- Joins a fixed rotor arm to the left side of a toy quadcopter's hull, and keeps water out there.
- Datum: centre of the hull's round pad, 20.6 mm across, facing left.
- Hull bore: 10.3 mm, widened to 12.45 mm for the first 2 mm, where a 10 x 1.5 mm O-ring sits.
- Pad pilots: 1.1 mm, on 8.4 mm radius; one straight forward, two at 60° above and below aft.
- Arm tube: 8 mm outside. Its axis crosses the bore's axis 2 mm outboard of the pad, sweeps 18.5° forward and rises 26.5°.
- Along that axis from the crossing: tube end at 6.9 mm, with a soft bung's collar (8.9 x 1.5 mm) behind it; a 1.35 mm hole in the tube's underside at 10.9 mm.
- Four leads pass through: two of 1.2 mm, two of 0.7 mm.
- Load: 1.3 N upward, 82 mm outboard; knocks in crashes.
- 50,000 a year.

Flight loads are small: 1.3 N × 82 mm = 107 N mm. If the lowest flange screw held that alone, 17.6 mm from the flange's top edge, it would take about 6 N. Crashes matter more, so I choose PA6 for its toughness and mould it.

A 20.6 mm flange, 2 mm thick, covers the pad and takes three 1.4 mm screws. A 10 mm spigot enters the bore by 3 mm, through the O-ring, which the 12.45 mm groove squeezes by 18%. Its end is chamfered so that it doesn't cut the ring.

The sleeve leans about 32° from the flange's axis. I mould it part-hollow and drill it in a jig, which saves a slanted slide. The seat is 8.1 mm, deep enough for tube and bung collar, and squeezes the 8.9 mm collar shut round the leads. A 5.5 mm way carries them on. The sleeve's wall is about 0.8 mm, thickened below into a flat, where a screw bites and pins the tube.

The part in CadQuery (millimetres):

```python
"""Left front socket. The origin lies on the bore's axis in the hull's middle plane, 25.4 mm inboard of the pad; x points aft, y up and z left, out of the hull."""

import math
import cadquery as cq

ROTOR_X, ROTOR_Y = 107, 106
SWEEP, RISE = 18.5, 26.5  # the arms, in plan and above the level
ROOT_X = 27.4  # where an arm's axis leaves its flange
FRONT_Z = 52.5
ARM_START = 16.5  # the arm's axis meets the pod's floor this far inboard of the rotor
ROOT_Y = ROTOR_Y - (ROTOR_X - ROOT_X) * math.tan(math.radians(SWEEP))
ARM_REACH = (ROTOR_X - ROOT_X) / math.cos(math.radians(SWEEP)) - ARM_START
ARM_LENGTH, ARM_LIFT = ARM_REACH / math.cos(math.radians(RISE)), ARM_REACH * math.tan(math.radians(RISE))
DRAFT = 0.7
PILOT = {1.4: 1.1, 1.7: 1.35, 2: 1.6}
CLEAR = {1.4: 1.6, 1.6: 1.8, 1.7: 1.9, 2: 2.2}
FLANGE_D = 20.6
FLANGE_T = 2
FLANGE_SCREWS = [(8.4 * math.cos(math.radians(a)), 8.4 * math.sin(math.radians(a))) for a in (180, 60, 300)]
JOURNAL_D = 10
TUBE_D = 8
TUBE_TO = 68.5
BUNG_COLLAR = 1.5
ROOT_SEAT_END = TUBE_TO + BUNG_COLLAR
SLEEVE_D = 9.7
SLEEVE_FLAT = 5.7
ROOT_MOUTH = 57
TUBE_SCREWS, SLEEVE_TAPER = (26.5, 64.5), 0.011
TUBE_SEAT = 8.1
SEAT_MOUTH = 8.5
DRILL_POINT = 118
MOUTH_PIN = 6.3
ROOT_BORE = (5.5, ARM_LENGTH + 1)


def cone(d, z0, z1, draft=DRAFT):
    """A round solid, d across at z0, that narrows toward z1 by its draft."""
    length = abs(z1 - z0)
    tip = d / 2 - length * math.tan(math.radians(draft))
    way = cq.Vector(0, 0, math.copysign(1, z1 - z0))
    return cq.Workplane(obj=cq.Solid.makeCone(d / 2, tip, length, cq.Vector(0, 0, z0), way))


FRONT_SEAT = cq.Plane((0, -ROOT_Y, FRONT_Z), (0, 1, 0), (1, 0, 0))
ARM = cq.Plane(
    (ARM_START, 0, 0),
    (-math.sin(math.radians(RISE)), 0, -math.cos(math.radians(RISE))),
    (math.cos(math.radians(RISE)), 0, -math.sin(math.radians(RISE))),
)
POD = cq.Location((ROTOR_X, -ROTOR_Y, FRONT_Z + ARM_LIFT), (0, 0, 1), 180 - SWEEP)

# The frame of a left arm, seen from its seat on the hull.
LEFT_ARM = FRONT_SEAT.location.inverse * POD * ARM.location


def on_arm(body):
    return cq.Workplane(obj=body.val().moved(LEFT_ARM))


def sleeve_section(grow, z):
    """Round on top, with a flat for the screw's head below."""
    r, flat, a = SLEEVE_D / 2 + grow, SLEEVE_FLAT + grow, math.radians(50)
    x, y = r * math.cos(a), r * math.sin(a)
    heel = y - (flat - x) / math.tan(a)
    return (
        cq.Workplane("XY", origin=(0, 0, z))
        .moveTo(x, y)
        .threePointArc((-r, 0), (x, -y))
        .lineTo(flat, -heel)
        .lineTo(flat, heel)
        .close()
        .val()
    )


face = ROOT_X - FLANGE_T

# sleeve, cut off inside the flange
foot = ARM_LENGTH + 5
spread = (foot - ROOT_MOUTH) * SLEEVE_TAPER
sleeve = cq.Workplane(
    obj=cq.Solid.makeLoft([sleeve_section(0, ROOT_MOUTH), sleeve_section(spread, foot)], True)
)
outboard = cq.Workplane("XY", origin=(0, 0, ROOT_X - 1)).box(100, 100, 100, centered=(True, True, False))
sleeve = on_arm(sleeve).intersect(outboard)

# flange, with a spigot for the O-ring
flange = (
    cq.Workplane("XZ")
    .polyline([
        (0, face - 3),
        (JOURNAL_D / 2 - 0.4, face - 3),
        (JOURNAL_D / 2, face - 3 + 0.4),
        (JOURNAL_D / 2, face),
        (FLANGE_D / 2, face),
        (FLANGE_D / 2 - FLANGE_T * math.tan(math.radians(2)), ROOT_X),
        (0, ROOT_X),
    ])
    .close()
    .revolve(360, (0, 0, 0), (0, 1, 0))
)

# The core of a root's spigot runs on into the sleeve, as far as the wall of its bore.
SPIGOT_PIN = cone(JOURNAL_D - 2.6, face - 3, 45)
bore = on_arm(
    cq.Workplane("XY", origin=(0, 0, ROOT_MOUTH))
    .circle((TUBE_SEAT - 0.5) / 2)
    .extrude(ARM_LENGTH + 20 - ROOT_MOUTH)
)
root_hollow = SPIGOT_PIN.intersect(
    cq.Workplane("XY").box(40, 40, ROOT_X + 0.5, centered=(True, True, False)).union(bore)
)

# What a pin that enters a slanted sleeve's mouth from outboard can core before the drill.
mouth = (LEFT_ARM * cq.Location((0, 0, ROOT_MOUTH))).toTuple()[0]
mouth_core = cone(MOUTH_PIN, 3, -20).translate(mouth).intersect(
    on_arm(
        cq.Workplane("XY", origin=(0, 0, ROOT_MOUTH))
        .circle((TUBE_SEAT - 0.5) / 2)
        .extrude(TUBE_TO - ROOT_MOUTH, both=True)
    )
)

flange_holes = (
    cq.Workplane("XY", origin=(0, 0, face))
    .pushPoints(FLANGE_SCREWS)
    .circle(CLEAR[1.4] / 2)
    .extrude(FLANGE_T)
)

# seat for the tube, and the smaller bore beyond it
bore_d, bore_end = ROOT_BORE
slope = math.tan(math.radians(DRILL_POINT / 2))
sleeve_bore = on_arm(
    cq.Workplane("XZ")
    .polyline([
        (0, ROOT_MOUTH),
        (SEAT_MOUTH / 2, ROOT_MOUTH),
        (TUBE_SEAT / 2, ROOT_MOUTH + (SEAT_MOUTH - TUBE_SEAT) / 2),
        (TUBE_SEAT / 2, ROOT_SEAT_END),
        (bore_d / 2, ROOT_SEAT_END + (TUBE_SEAT - bore_d) / 2 / slope),
        (bore_d / 2, bore_end),
        (0, bore_end + bore_d / 2 / slope),
    ])
    .close()
    .revolve(360, (0, 0, 0), (0, 1, 0))
)
screw_pilot = on_arm(
    cq.Workplane("YZ", origin=(TUBE_D / 2 - 1, 0, TUBE_SCREWS[1]))
    .circle(PILOT[1.7] / 2)
    .extrude(SLEEVE_FLAT + 1 - (TUBE_D / 2 - 1))
)

result = (
    sleeve.union(flange)
    .cut(root_hollow)
    .cut(mouth_core)
    .cut(flange_holes)
    .cut(sleeve_bore)
    .cut(screw_pilot)
)
```
